- Input gear of a robot's gearbox, carried by the motor's shaft; it must be replaceable.
- Datum: the motor's mounting face. Three planets share the mesh: 12 straight teeth, module 1.75, 20°, shift +0.3, full depth from 140 to 163 mm ahead.
- The shaft's nose, 38 mm across, ends 21 mm ahead. Its 25 mm H6 socket runs from there to 17 mm behind the face, with an M6 thread in its floor.
- A ball bearing sits on the shaft from 1 mm behind the face; its clearance must not change.
- The passage is 45 mm wide up to 120 mm ahead, then 30 mm; nothing past 190 mm.
- 66 N m peak, both ways, in oil, up to 4,000 rpm.
- 6,000 a year.

Teeth at 2,100 N a mesh want a hard skin and a tough core: 16MnCr5, turned from bar, hobbed, case-hardened and ground on its seat.

The spigot is 25.04 mm over the socket's first 17 mm, about 80 MPa of pressure. At a friction of 0.09 it holds 111 N m. The press stops 4 mm ahead of the face, 5 mm short of the bearing; beyond that the spigot is 24.98 mm and only guides.

The shank stays at 38 mm for stiffness, then cones down to a 24 mm neck between 114 and 121 mm. At that neck a hob path of 26 mm radius runs out in 12 mm; in the full shank it would need 21.

A through bore takes a long M6 screw that draws the pinion home. An M8 thread inside it takes a screw that pushes the pinion off through a rod. The 9 mm cross hole vents the bore. It runs on into the far wall, which reduces the unbalance.

CAD program (FreeCAD, mm):

```python
"""Pinion."""

from math import acos, cos, degrees, pi, radians, sin, tan
import FreeCAD as App
import Part
from FreeCAD import Vector

SHANK_D, SHAFT_NOSE, CONE_START, CONE_END, PINION_NECK_D, PINION_TIP = 38, -21, -114, -121, 24, -163
MODULE, TEETH, SHIFT, BACKLASH = 1.75, 12, 0.3, 0.1
TEETH_END, HOB_R = -140, 26
PORT_Z, PORT_D = -70, 9  # cross hole; it vents the seat
PORT_FLOOR = 17.5  # it runs on blind into the far wall, which leaves 12 g mm of unbalance
PINION_SEAT_D = 25
PINION_FIT = 0.04
PINION_END = 15
PINION_ROOT_R = 0.6
PINION_FIT_END, PINION_PILOT_PLAY = -4, 0.02  # the press, good for 110 N m, ends before the bearing; under it the spigot only guides
PINION_BORE = 12
PINION_BORE_END = -99
TIP_BORE, PULL_THREAD, PULL_CORE, PULL_THREAD_Z = 8.5, 8, 6.8, (-132, -116)  # an M8 screw here jacks the pinion off, through a rod that stands on the shaft
PINION_D = MODULE * (TEETH + 2 + 2 * SHIFT)


def turned(point, angle):
    """A point of the cross-section, turned about the shaft."""
    c, s = cos(radians(angle)), sin(radians(angle))
    return point[0] * c - point[1] * s, point[0] * s + point[1] * c


def half_section(*points):
    """The section of a round piece, from (radius, z) corners."""
    corners = [Vector(r, 0, z) for r, z in points]
    return Part.Face(Part.makePolygon(corners + corners[:1]))


def tooth_gap(module, teeth, shift, backlash, over):
    """One involute gap about +x, from the root circle to past the tips: the corners of its upper flank."""
    pitch, angle = module * teeth / 2, radians(20)
    base, root, top = pitch * cos(angle), pitch - module * (1.25 - shift), pitch + module * (1 + shift) + over
    gap = (pi * module / 2 - 2 * shift * module * tan(angle) + backlash) / (2 * pitch)
    roll = lambda r: tan(acos(base / max(r, base))) - acos(base / max(r, base))
    first = max(base, root + 0.3 * module)
    return [turned((r, 0), degrees(gap + roll(r) - roll(pitch))) for r in (root, first, (first + top) / 2, top)]


def gap_face(flank):
    mirrored = [Vector(x, -y, 0) for x, y in flank]
    flank = [Vector(x, y, 0) for x, y in flank]
    inner = Part.makePolygon([mirrored[1], mirrored[0], flank[0], flank[1]])
    outer = Part.makePolygon([flank[-1], Vector(flank[-1].x + 1, 0, 0), mirrored[-1]])
    upper = Part.Arc(flank[1], flank[2], flank[3]).toShape()
    lower = Part.Arc(mirrored[3], mirrored[2], mirrored[1]).toShape()
    return Part.Face(Part.Wire(inner.Edges + [upper] + outer.Edges + [lower]))


PINION_FRONT = [(PINION_D / 2 - 0.8, PINION_TIP), (PINION_D / 2, PINION_TIP + 0.8), (PINION_D / 2, TEETH_END + 2), (PINION_NECK_D / 2, TEETH_END + 6), (PINION_NECK_D / 2, CONE_END), (SHANK_D / 2, CONE_START)]
PINION_SPIGOT, PINION_PILOT = PINION_SEAT_D + PINION_FIT, PINION_SEAT_D - PINION_PILOT_PLAY
PINION_REAR = [(SHANK_D / 2, SHAFT_NOSE - 0.5), (SHANK_D / 2 - 0.5, SHAFT_NOSE), (PINION_SPIGOT / 2, SHAFT_NOSE), (PINION_SPIGOT / 2, PINION_FIT_END - 0.5), (PINION_PILOT / 2, PINION_FIT_END),
               (PINION_PILOT / 2, PINION_END - 1), (PINION_PILOT / 2 - 1, PINION_END)]

cone = lambda wide, narrow: (wide - narrow) / 2 * tan(radians(20))
bore = [(PINION_BORE / 2, PINION_END), (PINION_BORE / 2, PINION_BORE_END), (PULL_CORE / 2, PINION_BORE_END - cone(PINION_BORE, PULL_CORE)), (PULL_CORE / 2, PULL_THREAD_Z[1]), (PULL_THREAD / 2, PULL_THREAD_Z[1]),
        (PULL_THREAD / 2, PULL_THREAD_Z[0] + cone(TIP_BORE, PULL_THREAD)), (TIP_BORE / 2, PULL_THREAD_Z[0]), (TIP_BORE / 2, PINION_TIP)]
gap = gap_face(tooth_gap(MODULE, TEETH, SHIFT, BACKLASH, 0.2))
root = PINION_D / 2 - 2.25 * MODULE

# one gap, and the hob's run-out behind it
cutter = gap.translated(Vector(0, 0, PINION_TIP)).extrude(Vector(0, 0, TEETH_END - PINION_TIP))
run_out = gap.translated(Vector(0, 0, TEETH_END)).revolve(Vector(root + HOB_R, 0, TEETH_END), Vector(0, 1, 0), 35)
cutter = cutter.fuse(run_out).removeSplitter()

part = half_section(*PINION_FRONT, *PINION_REAR, *bore).revolve(Vector(0, 0, 0), Vector(0, 0, 1), 360)
spigot_root = [e for e in part.Edges if isinstance(e.Curve, Part.Circle)
               and abs(e.Curve.Center.z - SHAFT_NOSE) < 1e-4 and abs(e.Curve.Radius - PINION_SPIGOT / 2) < 1e-4]
part = part.makeFillet(PINION_ROOT_R, spigot_root)
for i in range(TEETH):
    part = part.cut(cutter.rotated(Vector(0, 0, 0), Vector(0, 0, 1), (180 + 360 * i) / TEETH))
part = part.cut(Part.makeCylinder(PORT_D / 2, SHANK_D, Vector(-PORT_FLOOR, 0, PORT_Z), Vector(1, 0, 0)))

result = part.removeSplitter()
Part.show(result)
```
